- Keeps fingers out of two chain sprockets at a mast's foot. It must go on from the front with shaft and chains in place.
- Datum: shaft axis (x forward), middle plane (y), floor plate's top (z).
- Shaft: 20 mm, along y, at z 72.5.
- Chains: outer radius 43 on sprockets at y 0 and y 29. The first rises in two strands at x ±36.6; its pins reach y ±10 and need 5 mm more. The second leaves rearward.
- Mast channels: lips at y ±74.
- Sheet behind: x −21, with a recess back to x −45 between y −26 and 52.
- A stage descends to z 40 ahead of x 56.
- Floor plate threads: M5 at x 63, y ±11.
- A flat lid, fixed by M4 screws at x −9 and 16, y −24, will close the gap between the strands.
- Wet; 30 a year.

One piece of 1.5 mm S235 makes front, sides, roof and foot: laser-cut, folded and powder coated. It only has to stop hands, so the sheet can be thin.

The slots for shaft and chain run out to the rear edge, which lets the guard slide on from the front. Each side has a 26 mm slot round the shaft, 3 mm clear. The roof has a 30 mm slot for the rising chain, which gives its pins the 5 mm asked for.

The front stands at x 51, 5 mm behind the descending stage and about 7 mm ahead of the chain. The sides are at y ±70, inside the channels' lips. The roof is 123 mm above the plate, and its narrower tail reaches into the recess behind, so it covers the second chain as well. A 40 mm wide foot folds forward onto the two M5 threads, low enough for the stage to pass over. Two holes in the roof take M4 clinch nuts for the lid.

The model, in FreeCAD:

```python
"""Foot guard, drawn in the machine's coordinates: the brief's datum lies at x 320, y 0, z 97.5."""

from math import sqrt
import FreeCAD as App
import Part
from FreeCAD import Vector

X, Y, Z = Vector(1, 0, 0), Vector(0, 1, 0), Vector(0, 0, 1)
SIDES = (-1, 1)
CLEAR = {3: 3.4, 4: 4.5, 5: 5.5, 6: 6.6, 8: 9, 10: 11}  # ISO 273 medium
tube = 35
rail_z = 70
base_z, base_t = rail_z + tube / 2, 10
floor_z = base_z + base_t
chain_reach, chain_room = 10, 5  # from a chain's middle to the pin ends of its connecting link, and the room left beyond them
chain_x = 320
lift_shaft_z = 170
foot_guard_x, foot_guard_y, foot_guard_h, foot_guard_t, foot_guard_screws = 371, 70, 123, 1.5, [(383, -11), (383, 11)]
guard_lid_x = (300, 346)
guard_lid_screws = [(311, -24), (336, -24)]
mast_guard_x = 273
mast_guard_y = (-26, 52)
CLINCH = {3: (4.2, 6.3, 1.5), 4: (5.4, 7.9, 2), 5: (6.4, 8.7, 2)}  # self-clinching nuts: hole, body and its height


def block(x0, x1, y0, y1, z0, z1):
    return Part.makeBox(x1 - x0, y1 - y0, z1 - z0, Vector(x0, y0, z0))


def rods(d, starts, way, length):
    return [Part.makeCylinder(d / 2, length, Vector(*s), way) for s in starts]


foot_guard_top = floor_z + foot_guard_h
chain_way = chain_reach + chain_room


def flange(corner, edge, inward, up, length, height, t):
    """A side folded up from a sheet: corner is where its outer face and the sheet's underside would meet."""
    def point(u, v):
        return corner + inward * u + up * v

    r = 2 * t  # outside radius of the bend, t inside
    outer, inner = r - r / sqrt(2), r - t / sqrt(2)
    section = Part.Wire([
        Part.LineSegment(point(r + 1, 0), point(r, 0)).toShape(),
        Part.Arc(point(r, 0), point(outer, outer), point(0, r)).toShape(),
        Part.LineSegment(point(0, r), point(0, height)).toShape(),
        Part.LineSegment(point(0, height), point(t, height)).toShape(),
        Part.LineSegment(point(t, height), point(t, r)).toShape(),
        Part.Arc(point(t, r), point(inner, inner), point(r, t)).toShape(),
        Part.LineSegment(point(r, t), point(r + 1, t)).toShape(),
        Part.LineSegment(point(r + 1, t), point(r + 1, 0)).toShape(),
    ])
    return Part.Face(section).extrude(edge * length)


x, y, top, t, back = foot_guard_x, foot_guard_y, foot_guard_top, foot_guard_t, guard_lid_x[0]
roof, tab = y - 2 * t - 0.4, 20

front = block(x - t, x, 2 * t - y, y - 2 * t, floor_z, top - 2 * t)
front = front.cut(block(x - t - 1, x + 1, -tab - 2, tab + 2, floor_z - 1, floor_z + 2 * t + 1))
flanges = [flange(Vector(x, s * y, floor_z), Z, Y * -s, X * -1, foot_guard_h - 2 * t - 0.4, x - back, t) for s in SIDES]
flanges.append(flange(Vector(x, -roof, top), Y, Z * -1, X * -1, 2 * roof, x - mast_guard_x - 4, t))
flanges.append(flange(Vector(x - t, -tab, floor_z), Y, Z, X, 2 * tab, 22, t))
guard = front.multiFuse(flanges).removeSplitter()

cuts = [
    block(0, back, -y, mast_guard_y[0] + 3, floor_z, top + 1),  # the roof's tail reaches into the mast guard
    block(0, back, mast_guard_y[1] - 3, y, floor_z, top + 1),
]

chain_slot = block(0, x - 5, -chain_way, chain_way, top - t - 0.5, top + 1)
corners = [e for e in chain_slot.Edges if e.BoundBox.ZLength > 1 and e.CenterOfMass.x > x - 6]
cuts.append(chain_slot.makeFillet(3, corners))

low, high = lift_shaft_z - 13, lift_shaft_z + 13
shaft_slot = Part.Wire([
    Part.LineSegment(Vector(chain_x, -y - 1, high), Vector(0, -y - 1, high)).toShape(),
    Part.LineSegment(Vector(0, -y - 1, high), Vector(0, -y - 1, low)).toShape(),
    Part.LineSegment(Vector(0, -y - 1, low), Vector(chain_x, -y - 1, low)).toShape(),
    Part.Arc(Vector(chain_x, -y - 1, low), Vector(chain_x + 13, -y - 1, lift_shaft_z), Vector(chain_x, -y - 1, high)).toShape(),
])
cuts.append(Part.Face(shaft_slot).extrude(Y * (2 * y + 2)))

cuts += rods(CLINCH[4][0], [(*c, top + 1) for c in guard_lid_screws], Z * -1, t + 2)
cuts += rods(CLEAR[5], [(*c, floor_z - 1) for c in foot_guard_screws], Z, t + 2)

for c in cuts:
    guard = guard.cut(c)

result = guard.removeSplitter()
Part.show(result)
```
